Ring magnets, 22.7 mm across and 20 mm long, are threaded on an M4 rod with like poles facing, so they push each other apart; something has to draw the row tight and hold it while it is slid into a 23 mm tube. It bears on the last magnet, and a plug bears on its far side with the rod running on 6 mm into it. It must also finish the magnetic pattern, which repeats a pole every 25 mm, by leading the last magnet's flux outward; one goes in each motor, 1,000 a year.

One piece can be both nut and last pole. Flux needs iron, so it is a low-carbon free-cutting steel, turned and tapped from bar.

The pattern sets the length: 25 − 20 = 5 mm. That also gives seven turns of M4 thread. The outside matches the magnets at 22.7 mm and leaves 0.15 mm in the tube. Both faces are ground, since the magnet and the plug need flat, square seats.

The nut is tightened before the stack enters the tube, so a spanner could reach a hexagon, but the flats would take iron from the rim, where the flux leaves. Two 2.5 mm holes, 15 mm apart, take a pin spanner from the end instead. They remove 2.5% of the face and keep 2.6 mm of metal to the rim. The outer edges are chamfered 0.3 mm, so the stack slides in without scraping.

The model, in build123d:

```python
"""Stack nut. It draws the stack tight, and is its last pole piece. A pin spanner turns it."""

from build123d import *

EDGE_BREAK = 0.3
POLE_PITCH = 25
ROD_D = 4
MAGNET_D = 22.7
MAGNET_L = 20
NUT_PIN_D, NUT_PIN_SPAN = 2.5, 15
POLE_L = POLE_PITCH - MAGNET_L
UP = (Align.CENTER, Align.CENTER, Align.MIN)


def stack_ring(bore, length):
    with BuildPart() as ring:
        Cylinder(MAGNET_D / 2, length, align=UP)
        Hole(bore / 2)
        chamfer(ring.edges().filter_by(GeomType.CIRCLE).group_by(SortBy.RADIUS)[-1], EDGE_BREAK)
    return ring.part


with BuildPart() as nut:
    add(stack_ring(ROD_D, POLE_L))
    with GridLocations(NUT_PIN_SPAN, 0, 2, 1):
        Hole(NUT_PIN_D / 2)

result = nut.part
```
